Permanent magnet rings centre the top of a turbomolecular pump's rotor. The height of the fixed stack sets the load on the ball bearing below: 0.3 mm of offset gives an estimated 68 N. This part holds that height. It must be adjustable in the closed pump, through the inlet, to within 0.05 mm, and then lock.

Zero is the top of the fixed magnets when set. They are 27 mm across, on a post of 304 stainless steel with an M18 x 1 thread from 0.7 to 6.7 mm. A spring beneath pushes them up with 130 N, and the magnetic force adds to that.

Struts cross the inlet 6.7 mm up. One carries a lock screw at 11.2 mm radius, whose 2 mm dog point reaches down to 3.5 mm. A pin key can pass between the struts outside 9.5 mm radius. Around the part, a rotor ring with a 28.4 mm bore spins at 60,000 rpm.

It works in high vacuum beside the magnets. One per pump, 1,500 a year.

Fine adjustment and a positive lock both come from one ring of holes. The ring screws onto the post's M18 x 1 thread and has twelve 2.2 mm holes at 11.2 mm radius. The key turns it by them, and the dog point then drops into whichever hole lies below it. One step is 1 / 12 = 0.083 mm, so the wanted height is never missed by more than 0.042 mm. If force follows offset, a step changes the bearing load by 68 x 0.083 / 0.3 = 19 N.

The ring holds the magnets down against 130 + 68 = 198 N. It is 5 mm high, which lets the dog point enter by 1.5 mm and leaves 1.7 mm under the struts.

The outside diameter is 26.6 mm. That leaves 1 mm of metal outside the holes and 0.9 mm to the spinning ring.

It is turned from 304 stainless steel and then drilled. This grade is practically non-magnetic, so it does not disturb the field, and it needs no coating against rust in vacuum. The post is of the same steel, though, and clean, dry threads of it can seize when turned under load. The thread therefore gets a trace of PFPE vacuum grease before the ring goes on.

The model, in OpenSCAD:

```openscad
// Setting ring. A pin key turns it from the inlet, between the struts, in the closed pump; the lock screw then enters one of its holes.

$fn = 96;

spanner_hole = 2.2;
setting_r = 13.3;
setting_h = 5;
setting_d = 18;
setting_pins = 11.2;
setting_holes = 12;
eps = 0.01;

difference() {
    cylinder(h = setting_h, r = setting_r);
    translate([0, 0, -eps])
        cylinder(h = setting_h + 2 * eps, d = setting_d);
    for (i = [0 : setting_holes - 1])
        rotate([0, 0, i * 360 / setting_holes])
            translate([setting_pins, 0, -eps])
                cylinder(h = setting_h + 2 * eps, d = spanner_hole);
}
```
